This is the housing of a spring balancer that helps lift a robot arm. Datum: where the spring axis crosses the pivot axis.

It swings between two bracket faces, 152 mm either side, on 35 mm pins whose ends reach in to 131, and which step up to 45 mm at 150. Each pin runs in a 35 x 47 x 17 needle bearing, sealed outward and greased from within. The outer spring is 238 across. A piston of the same width comes back to 112 behind the pivot.

The mouth is 320 ahead, closed by a lid 284 square with 62 corner radii. Eight M12 x 45 screws pass through its 25 mm, on a 151 radius, 9° either side of each diagonal. Two 8 mm pins sit on a 160 radius on one diagonal. Four M10 screw plugs, on a 45 radius, shut the holes in the back. The springs push the lid outward with 26 kN. It works in foundry dust; 1,500 a year.

A closed pot with side bosses and a square mouth is a natural sand casting, and ductile iron suits the swinging load. The wall is 18 mm; the springs' pull puts only 26,000 / 14,800 = 1.8 MPa in it.

The bore is 244 mm and stays as cast, because a 3 mm gap round the spring and piston needs no machining. Only the mouth, the boss faces, the stepped bearing seats and the holes are cut.

The square mouth puts the M12 holes in its corners, outside the round wall. It is at least 42 mm deep, against 29 mm of drilling. The mould parts through the spring axis, square to the pivot, so that the side bosses draw along their own taper and their flat ends need no draft. Two of the mouth's sides and both its faces lie along the draw, and would drag in the sand if they were left square. They have 1.2°, added outward: 142 x tan 1.2° = 3 mm at the parting, where those two sides stand that much proud of the lid. Milling takes the front face flat again. The boss faces stand at 149.5 mm, 2.5 clear of the brackets. The bearings lie flush with them, only 0.5 clear of the pins' 45 mm steps, which set the side play. Behind each bearing a 3 mm recess holds grease and clears the pin's end by 1.5. It leaves 129.5 - 122 = 7.5 mm of wall to the bore. Four M10 holes go through the closed end.

The bosses and corners are thick, and may hide shrinkage. The first castings should be sectioned there.

The lid's screws hold back loaded springs in every pose of the arm, and a plain case would not tell whoever comes to undo them. So a steel warning plate, 150 x 30 x 1 mm, goes on each side of the mouth that faces a bracket, beside the lid: the screws stay in until a press holds the lid down. Two round-head grooved pins, 3 x 8 mm, hold each plate after painting, as a glued label may come off in a foundry. Their holes are drilled in the same set-ups as the bearing seats. The pins' heads reach out to 145 mm, 7 short of the brackets.

The model, in build123d:

```python
"""Balancer case."""

from math import acos, atan2, cos, hypot, pi, radians, sin, tan
from typing import NamedTuple
from build123d import *

PALLET_HIGH = 141
J2_FORWARD, J2_HIGH = 312, 670
J2_POSE = -39
TURRET = Pos(0, 0, PALLET_HIGH)
ARM = TURRET * Pos(J2_FORWARD, 0, J2_HIGH) * Rot(0, J2_POSE, 0)
DRAFT = 1.2
STOCK = 3
LEAD_IN = 0.6
DOWEL_DEEP = 11  # of a blind dowel hole; a diamond pin is pressed home onto its floor
GROOVE_WIDE = 4
GROOVE_DEEP = 2.4
PITCH = {3: 0.5, 4: 0.7, 5: 0.8, 6: 1, 8: 1.25, 10: 1.5, 12: 1.75, 16: 2, 23: 1, 24: 2, 40: 1.5}
CLEARANCE = {3: 3.4, 4: 4.5, 5: 5.5, 6: 6.6, 8: 9, 10: 11, 12: 13.5, 16: 17.5}
CAP_HEAD = {3: (5.5, 2.5), 4: (7, 3), 5: (8.5, 4), 6: (10, 5), 8: (13, 6), 10: (16, 8), 12: (18, 10), 16: (24, 14)}
X, Y, Z = Vector(1, 0, 0), Vector(0, 1, 0), Vector(0, 0, 1)
CUT = Mode.SUBTRACT


def facing(way, at=(0, 0, 0), turn=0):
    """A work plane at a point, looking along way."""
    across = Y if abs(way.X) > 0.99 else (X - way * way.X).normalized()
    return Plane(at, across.rotate(Axis((0, 0, 0), way), turn), way)


def round_about(plane, radius, angles):
    return [plane.from_local_coords((radius * cos(radians(a)), radius * sin(radians(a)))) for a in angles]


def evenly(count, first=0):
    return [first + 360 * k / count for k in range(count)]


def clusters(count, step, first=0, groups=3):
    """Angles of evenly spaced groups of holes."""
    return [middle + step * (k - (count - 1) / 2) for middle in evenly(groups, first) for k in range(count)]


class Seat(NamedTuple):
    """Round cuts whose floors look along way. keep: a spigot that is left standing; lead: the chamfer of a fit."""

    way: Vector
    floors: list
    d: float
    deep: float
    keep: float = 0
    fit: bool = False
    lead: tuple = (LEAD_IN, LEAD_IN)


class Pad(NamedTuple):
    """A milled face that looks along way."""

    way: Vector
    middle: tuple
    long: float
    wide: float
    deep: float = STOCK + 1


class BackFace(NamedTuple):
    """A cut from the side with a grooving tool: the far side of a flange, or a groove round a spigot."""

    way: Vector
    middle: tuple
    d: float
    keep: float
    deep: float = 10


class RingGroove(NamedTuple):
    """A groove in a bore, for a retaining ring or a keyway's run-out, from its deeper flank along way."""

    way: Vector
    middle: tuple
    bore: float
    d: float
    deep: float


class CordGroove(NamedTuple):
    """An O-ring's groove in a face: two half circles of mean diameter d, long apart."""

    way: Vector
    middle: tuple
    long: float
    d: float

    def track(self, more=0):
        return belt([(side * self.long / 2, 0, (self.d + more) / 2) for side in (-1, 1)])


class Holes(NamedTuple):
    """Holes whose mouths look along way. With a thread depth, d is the thread's size."""

    way: Vector
    mouths: list
    d: float
    deep: float
    thread: float = 0
    reamed: bool = False

    def within(self, plane):
        """The same holes for a piece that is built on that plane."""
        way = plane.to_local_coords(plane.origin + self.way)
        return self._replace(way=way, mouths=[plane.to_local_coords(Vector(p)) for p in self.mouths])


def tapped(way, mouths, size, thread):
    return Holes(way, mouths, size, thread + 3 * PITCH[size], thread)


class Bolts(NamedTuple):
    """ISO 4762 screws of class 12.9, fitted with thread locker, at points of a joint face; their heads lie grip further along way."""

    link: Location
    way: Vector
    points: list
    size: int
    length: int
    grip: float

    def heads(self):
        return [Vector(p) + self.way * self.grip for p in self.points]

    def tapped(self, through=0):
        if through:
            return Holes(self.way, self.points, self.size, through, through)
        return tapped(self.way, self.points, self.size, self.length - self.grip + 2 * PITCH[self.size])

    def clear(self):
        return Holes(-self.way, self.points, CLEARANCE[self.size], self.grip)

    def from_heads(self):
        return Holes(self.way, self.heads(), CLEARANCE[self.size], self.grip)

    def sunk(self, deep):
        return Seat(self.way, self.heads(), CAP_HEAD[self.size][0] + 2, deep)

    def places(self):
        return [self.link * facing(self.way, p).location for p in self.heads()]


class Dowels(NamedTuple):
    """ISO 2338 pins two diameters long, half in each side of a joint face."""

    link: Location
    way: Vector
    points: list
    d: int = 8

    def holes(self, side=1, deep=DOWEL_DEEP):
        return Holes(self.way * side, self.points, self.d, deep, reamed=True)

    def places(self):
        return [self.link * facing(self.way, p).offset(-self.d).location for p in self.points]

    def diamond(self, centre, side=1):
        """The last of them as a diamond pin, with its head on side of the joint face, and its lands square to the line from centre."""
        point = self.points[-1]
        return [self.link * Plane(point, self.way.cross(point - centre), self.way * side).location]


def oblong(x0, x1, y0, y1, r=0):
    return [(x0, y0, r), (x1, y0, r), (x1, y1, r), (x0, y1, r)]


def outline(corners):
    """A sketch through corners (x, y), or (x, y, radius) where they are rounded; a negative radius bevels."""
    points, turns = [Vector(c[:2]) for c in corners], []
    for k, (corner, p) in enumerate(zip(corners, points)):
        if len(corner) < 3 or not corner[2]:
            turns.append([p])
            continue
        back, on = (points[k - 1] - p).normalized(), (points[(k + 1) % len(points)] - p).normalized()
        half, r = acos(back.dot(on)) / 2, abs(corner[2])
        arc = [p + back * r / tan(half), p + (back + on).normalized() * (r / sin(half) - r), p + on * r / tan(half)]
        turns += [arc] if corner[2] > 0 else [arc[:1], arc[2:]]
    return joined_up(turns)


def belt(circles):
    """A sketch drawn tight round circles (x, y, r), anticlockwise; it passes inside those of negative r."""
    normals, turns = [], []
    for (x0, y0, r0), (x1, y1, r1) in zip(circles, circles[1:] + circles[:1]):
        normals.append(atan2(y1 - y0, x1 - x0) - acos((r0 - r1) / hypot(x1 - x0, y1 - y0)))
    for k, (x, y, r) in enumerate(circles):
        wrap = (normals[k] - normals[k - 1]) % (2 * pi if r >= 0 else -2 * pi)
        angles = [normals[k - 1] + wrap * part for part in ((0, 0.5, 1) if r else (0,))]
        turns.append([Vector(x + r * cos(a), y + r * sin(a)) for a in angles])
    return joined_up(turns)


def joined_up(turns):
    """Sharp corners and three-point arcs, joined by straight lines."""
    edges = []
    for turn, following in zip(turns, turns[1:] + turns[:1]):
        if len(turn) == 3:
            edges.append(Edge.make_three_point_arc(*turn))
        if (following[0] - turn[-1]).length > 1e-6:
            edges.append(Edge.make_line(turn[-1], following[0]))
    face = Face(Wire(edges))
    return face if face.normal_at().Z > 0 else -face


def spun(profile, plane=Plane.XY, mode=Mode.ADD):
    """Revolves a profile of (r, z) about a plane's normal."""
    revolve(plane.location * Plane.XZ.location * outline(profile), Axis(plane.origin, plane.z_dir), mode=mode)


def prism(sketch, z0, z1, plane=Plane.XY, mode=Mode.ADD):
    extrude(plane.offset(z0).location * sketch, z1 - z0, dir=plane.z_dir, mode=mode)


def drafted(sketch, widest, ends, plane=Plane.XY, edge=0, taper=DRAFT):
    """A cast block: the sketch lies at height widest, and narrows toward each of ends, where the edges are rounded."""
    with BuildPart() as lump:
        for end in ends:
            face = Pos(0, 0, widest) * sketch
            extrude(face if end > widest else -face, abs(end - widest), taper=taper)
        if edge:
            fillet([e for end in ends for e in lump.edges().filter_by_position(Axis.Z, end - 0.1, end + 0.1)], edge)
    return plane.location * lump.part


def cut_profile(cut):
    """The section (r, z) that a round cut takes away."""
    r = cut.d / 2
    if isinstance(cut, BackFace):
        return oblong(cut.keep / 2, r, -cut.deep, 0)
    if isinstance(cut, RingGroove):
        return oblong(0, r, 0, cut.deep)
    if isinstance(cut, Holes):
        if 0 < cut.thread < cut.deep:
            core = r - PITCH[cut.d] / 2
            return [(0, 0), (r, 0), (r, -cut.thread), (core, -cut.thread), (core, -cut.deep), (0, -cut.deep)]
        return oblong(0, r, -cut.deep, 0)
    if cut.fit and cut.keep:
        inner = cut.keep / 2
        return [(inner, 0), (r, 0), (r, cut.deep), (inner - LEAD_IN, cut.deep), (inner, cut.deep - LEAD_IN)]
    if cut.fit:
        across, long = cut.lead
        return [(0, 0), (r, 0), (r, cut.deep - long), (r + across, cut.deep), (0, cut.deep)]
    return oblong(cut.keep / 2, r, 0, cut.deep)


def cutters(cut):
    with BuildPart() as tool:
        if isinstance(cut, Pad):
            prism(outline(oblong(-cut.long / 2, cut.long / 2, -cut.wide / 2, cut.wide / 2, 10)), 0, cut.deep)
        elif isinstance(cut, CordGroove):
            prism(cut.track(GROOVE_WIDE) - cut.track(-GROOVE_WIDE), -GROOVE_DEEP, 0)
        else:
            spun(cut_profile(cut))
    points = cut[1] if isinstance(cut, (Seat, Holes)) else [cut.middle]
    return [facing(cut.way, p).location * tool.part for p in points]


def machine(cuts):
    """Takes seats, pads and holes out of the part that is being built."""
    for drilled in (False, True):
        tools = [tool for cut in cuts if isinstance(cut, Holes) == drilled for tool in cutters(cut)]
        if tools:
            add(tools, mode=CUT)


BALANCER_Y, TRUNNION_X, TRUNNION_HIGH, CRANK = 215, -325, 700, 220
TRUNNION_POINT = (TURRET * Pos(TRUNNION_X, BALANCER_Y, TRUNNION_HIGH)).position
CRANK_POINT = (ARM * Pos(-CRANK, BALANCER_Y, 0)).position
BALANCER = Plane(TRUNNION_POINT, Y, CRANK_POINT - TRUNNION_POINT).location
CASE_RADIUS, CASE_BORE, CASE_BACK, CASE_MOUTH, LID_THICK = 140, 122, -132, 320, 25
TRUNNION_FACE = 149.5
LID_CORNERS = oblong(-142, 142, -142, 142, 62)
LID_BOLTS = Bolts(BALANCER, Z, round_about(Plane.XY.offset(CASE_MOUTH), 151, clusters(2, 18, 45, 4)), 12, 45, LID_THICK)
LID_DOWELS = Dowels(BALANCER, Z, round_about(Plane.XY.offset(CASE_MOUTH), 160, (45, 225)))
CASE_PLUGS = [facing(-Z, p) for p in round_about(Plane.XY.offset(CASE_BACK - 4), 45, evenly(4, 45))]
CASE_PORTS = Holes(-Z, [at.offset(2).origin for at in CASE_PLUGS], 10, 22, 22)
TRUNNION_BEARING = (35, 47, 17)
# A warning plate is pinned to each side of the mouth: the lid's screws stay in until a press holds the lid down
PLATE_PINS = [Holes(way, [way * LID_CORNERS[2][0] + Y * y + Z * (CASE_MOUTH - 21) for y in (-65, 65)], 3, 9) for way in (X, -X)]
CASE_CUTS = [
    Seat(Z, [Z * CASE_MOUTH], 370, STOCK + 4),  # the draft stands 3 higher at the parting
    *(Seat(way, [way * TRUNNION_FACE], 96, STOCK + 1) for way in (X, -X)),
    *(Seat(way, [way * (TRUNNION_FACE - TRUNNION_BEARING[2])], *TRUNNION_BEARING[1:], fit=True) for way in (X, -X)),
    *(Seat(way, [way * (TRUNNION_FACE - TRUNNION_BEARING[2] - 3)], 42, 3) for way in (X, -X)),  # grease room
    CASE_PORTS,
    LID_BOLTS.tapped(),
    LID_DOWELS.holes(),
    *PLATE_PINS,
]


def case_flange():
    """The square mouth. The mould parts at x = 0, and from there its sides and faces narrow to the lid's size."""
    half, _, r = LID_CORNERS[2]
    spread, back, front = half * tan(radians(DRAFT)), CASE_MOUTH - 42, CASE_MOUTH + STOCK
    slope = [(-half, back - 2 * spread), (2 * half, back + spread), (2 * half, front - spread), (-half, front + 2 * spread)]
    with BuildPart() as flange:  # one half, then its mirror image
        prism(outline([(0, -half - spread), (half, -half, r), (half, half, r), (0, half + spread)]), back - 10, front + 10)
        prism(outline(slope), -200, 200, Plane.XZ, Mode.INTERSECT)
        fillet(flange.edges().filter_by_position(Axis.Z, back - spread + 0.1, back + 0.1), 1.5)
        mirror(about=Plane.YZ)
    return flange.part


def case_outside():
    with BuildPart() as case:
        spun([(0, CASE_BACK - 6), (CASE_RADIUS, CASE_BACK, 32), (CASE_RADIUS, CASE_MOUTH), (0, CASE_MOUTH)], facing(Z, turn=90))
        add(case_flange())
        for way in (X, -X):
            spun([(0, 110), (50, 110), (44, TRUNNION_FACE + STOCK), (0, TRUNNION_FACE + STOCK)], facing(way))
    return case.part


def case_rooms():
    with BuildPart() as hollow:
        spun([(0, CASE_BACK + 12), (CASE_BORE, CASE_BACK + 14, 10), (CASE_BORE, CASE_MOUTH + 30), (0, CASE_MOUTH + 30)])
    return [hollow.part]


outside = case_outside()
rooms = case_rooms()
cuts = CASE_CUTS

with BuildPart() as piece:
    add(outside)
    for room in rooms:
        add(room, mode=CUT)
    machine(cuts)

result = piece.part
```
